This is the fixed rear axle of a hand-pulled garden cart; 30,000 a year. Measure from the cart's middle. The axle passes through two 6 mm thick steel legs with 19.25 mm holes, their outer faces at 180 mm each side, and is fixed to them on their inner faces.

A wheel turns on each end, on two bought ball bearings with a 19.05 mm bore. The wheel's middle is at 248 mm and its outermost bearing face at 273 mm. Between leg and wheel, a 4 mm thick brace and a 39 mm long spacer tube are slid onto the axle; they stop the wheel's inner bearing face at 223 mm. Each wheel must be held on, with about 1 mm of end play, and must come off for a puncture. Nothing may stand out past 300 mm. Each wheel carries 1,060 N, doubled on bumps. It gets wet and muddy.

A single S355 bright bar runs right through. Bar drawn to 19 mm h9 slides into the 19.05 mm bearings as it comes, so the journals need no turning or grinding.

The bending is greatest at the inner face of the leg, 74 mm from the wheel's middle: 2,120 N × 74 mm / 673 mm³ = 233 MPa on a bump, of 355.

Each end is brought down to M12 over 19 mm. The shoulder stands at 274 mm, 1 mm outside the bearing. A washer and lock nut can therefore be drawn tight on the shoulder while the wheel keeps its play. The bar ends at 293 mm, and 1 mm chamfers start the nuts. Journals and threads are masked when the axle is coated with its legs.

The part in FreeCAD (millimetres):

```python
"""Rear axle."""

import FreeCAD as App
import Part
from FreeCAD import Vector

WHEEL_Y = 248
PLAY = 1  # along pins and axles, where welded and sawn lengths add up
AXLE_D = 19
THREAD_D, THREAD_L, AXLE_CHAMFER = 12, 19, 1  # M12
BEARING_FLANGE_T = 1.5
HUB_L = 47
HUB_HALF = HUB_L / 2 + BEARING_FLANGE_T
SHOULDER_Y = WHEEL_Y + HUB_HALF + PLAY
END_Y = SHOULDER_Y + THREAD_L

X = Vector(1, 0, 0)

axle = Part.makeCylinder(AXLE_D / 2, 2 * SHOULDER_Y, Vector(-SHOULDER_Y, 0, 0), X)
thread = Part.makeCylinder(THREAD_D / 2, 2 * END_Y, Vector(-END_Y, 0, 0), X)
axle = axle.fuse(thread).removeSplitter()
end_edges = [e for e in axle.Edges if abs(abs(e.CenterOfMass.x) - END_Y) < 1e-3]
axle = axle.makeChamfer(AXLE_CHAMFER, end_edges)

result = axle
Part.show(result)
```
